We need a glowing left hand for a toy robot: a thumb and three fingers, lit by one lamp in the wrist. It does not grip anything.

Take the middle of the wrist at the forearm's edge as datum, with y up into the forearm and z forward from the arm's seam. The forearm closes round the wrist in two halves. Its opening is 8.5 mm wide and reaches 5.6 mm to each side of the seam. Inside, there is room 10 mm wide from y = 2.3 to y = 4.1 for whatever keeps the hand in.

The lamp is 3 mm across and 5.2 long, and lies on the wrist's axis with its tip toward the fingers. Its 3.8 mm flange fills y = 3.9 to 4.9. Its wires run up the arm.

A child may pull the hand with 90 N. Yearly number: 200,000.

The hand must carry light to its fingertips and survive being pulled, so it is moulded in translucent blue polycarbonate.

It is a shell with walls of about 1.1 mm at the sides and 1.4 in front, open at the back, so one core forms palm, thumb, knuckles and wrist together. The three fingers are steps in the side of the hand, each set back 0.3 mm from the one behind. That reads as separate fingers, yet everything still narrows forward and leaves the mould without slides. The thumb and two raised knuckle pads stand on the same body. Left uncored, the thumb would be solid and about 4 mm thick, and the side wall at the knuckles about 3 mm. Polycarbonate that thick sinks and cools slowly beside thin walls, so the core reaches into both from the back and leaves side walls of about 1.1 mm. In front, the raised pads stay about 2 mm thick.

The wrist is 8 mm wide. A flange 9.7 mm wide and 1.5 thick lies inside the forearm, trapped when the arm closes. It laps the opening by only about 0.5 mm on each side, because the forearm leaves no more width. The 90 N pull has to be proved by test.

A slot 3.3 mm wide through the flange's wall, open to the back, lets the lamp be laid in with its wires attached. The slot starts at y = 1.0, and the lamp's tip reaches y = -0.3. A wrist core that ended at y = 0.9 would leave a film of 0.1 to 0.3 mm in the lamp's way, and a wall 3 mm thick from the core to the end of the flange. The core is therefore carried up to y = 2.4, which leaves no film and only the flange's own 1.5 mm. The pull is to be tested on a hand cored that way.

CAD program (FreeCAD, mm):

```python
"""Left hand. Three stepped fingers and a thumb; the flange of the wrist lies inside the forearm, and the lamp in the wrist.

The origin is on the shoulder's axis, at the arm's seam. The brief's datum lies at WRIST, with its x and y turned
anticlockwise by WRIST_TURN degrees; at_wrist() takes corners from there. z is the same in both.
"""

import math
import FreeCAD as App
import Part
from FreeCAD import Vector

DRAFT = 1.0
PIN_DRAFT = 0.6
WRIST, WRIST_TURN, WRIST_W, HAND_DEEP = (33.8, -35.9), 30, 8, 5.5
FINGER_TOPS, FINGER_STEP, HAND_WALL, WRIST_FLANGE = (-2, 1.4, 4.3), 0.3, 1.1, (2.4, 3.9)
HAND = [(28.8, -39.2, 1), (30, -45.2, 1), (36.6, -48, 1), (34, -52.4, 1), (34.4, -56, 1), (38.6, -58, 1.5), (44.8, -48.6, 1.5), (42, -39, 4), (37.8, -34, 1)]
THUMB = [(29, -40, 1), (29.2, -50, 1.2), (32.4, -51.2, 1.2), (34.2, -45.4, 1), (32, -40, 1)]
KNUCKLES = [(36.4, -35.4, 0.6), (40.4, -39.6, 4), (42.4, -45.4, 0.8), (45.6, -43.8, 0.8), (42.8, -37, 4), (38.2, -33.8, 0.6)]
THUMB_BALL = [(31.2, -40.4, 0.6), (31.6, -44.4, 0.8), (35.2, -45.8, 0.8), (36.4, -43.6, 0.8), (34, -39, 0.6)]


def polar(radius, angle, at=(0, 0)):
    return (at[0] + radius * math.cos(math.radians(angle)), at[1] + radius * math.sin(math.radians(angle)))


def lean(height, draft=DRAFT):
    return abs(height) * math.tan(math.radians(draft))


def rect(x0, x1, y0, y1, r=0):
    x0, x1 = sorted((x0, x1))
    return [(x0, y0, r), (x1, y0, r), (x1, y1, r), (x0, y1, r)]


def turned(corners, angle, at=(0, 0)):
    return [(*polar(math.hypot(x, y), math.degrees(math.atan2(y, x)) + angle, at), r) for x, y, r in corners]


def bends(corners, inset, z):
    """For each corner of an outline that is moved inward by inset: where its rounding starts, its point, where it ends, and its angle."""
    spots = [Vector(x, y, z) for x, y, _ in corners]
    ways = [(b - a).normalize() for a, b in zip(spots, spots[1:] + spots[:1])]
    spots = [p + Vector(-a.y - b.y, a.x + b.x, 0) * (inset / (1 + a.dot(b))) for p, a, b in zip(spots, ways[-1:] + ways, ways)]
    found = []
    for k, (p, a, b, (_, _, r)) in enumerate(zip(spots, ways[-1:] + ways, ways, corners)):
        angle = math.atan2(a.cross(b).z, a.dot(b))
        room = 0.48 * min((p - spots[k - 1]).Length, (p - spots[(k + 1) % len(spots)]).Length)
        run = min(max(r - math.copysign(1, angle) * inset, 0.3) * math.tan(abs(angle) / 2), room) if r else 0
        found.append((p - a * run, p, p + b * run, abs(angle) if r else 0))
    return found


def outline(corners, inset=0.0, z=0.0):
    """The closed wire through the corners, moved inward by inset."""
    found, edges = bends(corners, inset, z), []
    for (start, point, end, angle), after in zip(found, found[1:] + found[:1]):
        if angle:
            middle = point + ((start + end) * 0.5 - point) * (1 / (1 + math.cos(angle / 2)))
            edges.append(Part.Arc(start, middle, end).toShape())
        edges.append(Part.LineSegment(end, after[0]).toShape())
    return Part.Wire(edges)


def pad(corners, root, tip, inset=0.0, draft=DRAFT):
    """A prism that has the outline at root and narrows toward tip."""
    return Part.makeLoft([outline(corners, inset, root), outline(corners, inset + lean(tip - root, draft), tip)], True, True)


def at_wrist(corners):
    return turned(corners, WRIST_TURN, WRIST)


def hand_rooms(wall):
    """What is cored from behind: palm, thumb, knuckles, wrist, and the notch for the lamp."""
    knuckles = [(38.4, -47.4, 0), *KNUCKLES[3:], (33.7, -37.8, 0)]  # their outer side, opened into the palm
    wrist = at_wrist(rect(-WRIST_W / 2, WRIST_W / 2, -6.4, WRIST_FLANGE[1] - 0.4))
    return [pad(HAND, -HAND_DEEP, HAND_DEEP - wall - 0.3, wall, 4), pad(THUMB, -HAND_DEEP - 1, HAND_DEEP - 1.6 - wall - 0.3, wall), pad(knuckles, -HAND_DEEP - 1, HAND_DEEP - wall - 0.4, wall),
            pad(wrist, -HAND_DEEP - 1, HAND_DEEP - wall - 0.5, wall), pad(at_wrist(rect(-1.66, 1.66, 1, 5)), -HAND_DEEP - 1, 1.55, draft=PIN_DRAFT)]


back, half = -HAND_DEEP, WRIST_W / 2
fingers = [pad(HAND, back, top, k * FINGER_STEP) for k, top in enumerate(FINGER_TOPS)]
hand = fingers[0].multiFuse(fingers[1:]).removeSplitter()
hand = hand.fuse(pad(HAND, FINGER_TOPS[-1], HAND_DEEP, 2 * FINGER_STEP + lean(FINGER_TOPS[-1] - back), 30)).removeSplitter()
hand = hand.multiFuse([pad(THUMB, back, HAND_DEEP - 1.6), pad(KNUCKLES, back, HAND_DEEP + 0.6), pad(THUMB_BALL, FINGER_TOPS[-1], HAND_DEEP + 0.5, draft=10)]).removeSplitter()
hand = hand.multiFuse([pad(at_wrist(rect(-half, half, -3.4, WRIST_FLANGE[0] + 0.5)), back, HAND_DEEP - 0.1), pad(at_wrist(rect(-half - 0.85, half + 0.85, *WRIST_FLANGE, 0.4)), back, HAND_DEEP - 0.1)]).removeSplitter()
hand = hand.cut(hand_rooms(HAND_WALL)).removeSplitter()

result = hand
Part.show(result)
```
